Both tilt cylinders of a glass lifter pull and push on this one cross shaft, each with up to 3.0 kN. From the shaft's middle, two lugs bored 30.2 mm stand from 60 to 72 mm on either side and are welded to it; beyond them sit the cylinders' rod ends, centred at 95 mm, with balls bored 20 mm and 25 mm wide, which a fitter must be able to take off with hand tools. The weldment is powder-coated, and 300 are built a year.

Bright bar of 30 mm, S355, fits the lugs as bought, so only the ends are turned. S355 also welds without trouble.

Each end has a journal 19.96 mm in diameter and 25 mm long, the width of the ball. Its shoulder at 82.5 mm sets the rod end's place, and an M10 hole in the end takes a screw and a wide washer to keep it on. One key frees the cylinder.

The journal's root is the weakest section. There 3.0 kN × 12.5 mm is 38 N m, and with the drilled hole reaching just past the shoulder the stress is about 50 MPa. At the lug the arm is longer, 23 mm, but the full 30 mm section sees only 26 MPa.

The journals are masked from the coat, which would otherwise fill the running fit.

The part in CadQuery (millimetres):

```python
"""Rod shaft."""

import cadquery as cq

G14 = 13.16
CYLINDER_U = 95
SHAFT_D = 30
EYE_D = 20
BALL_W = 25
END_TAP = 22  # depth of the threads in the shafts' ends


def shaft_half(width):
    """Half the section of a cross shaft, from its middle: a journal of that width lies under each cylinder."""
    shoulder, end, r = CYLINDER_U - width / 2, CYLINDER_U + width / 2, (EYE_D - 0.04) / 2
    return [(SHAFT_D / 2, shoulder - 1), (SHAFT_D / 2 - 1, shoulder), (r, shoulder), (r, end - 1), (r - 1, end)]


TAP_DRILL = {5: 4.2, 6: 5, 8: 6.8, 10: 8.5, 12: 10.2, G14: 11.8}
ROD_SHAFT = shaft_half(BALL_W)
half = ROD_SHAFT
thread = 10

end = half[-1][1]
shaft = (
    cq.Workplane("XZ")
    .polyline([(0, -end), *[(r, -z) for r, z in reversed(half)], *half, (0, end)])
    .close()
    .revolve(360, (0, 0, 0), (0, 1, 0))
)
for side in (">Z", "<Z"):
    shaft = shaft.faces(side).workplane().hole(thread, END_TAP)
    shaft = shaft.faces(side).workplane().hole(TAP_DRILL[thread], END_TAP + 5)

result = shaft
```
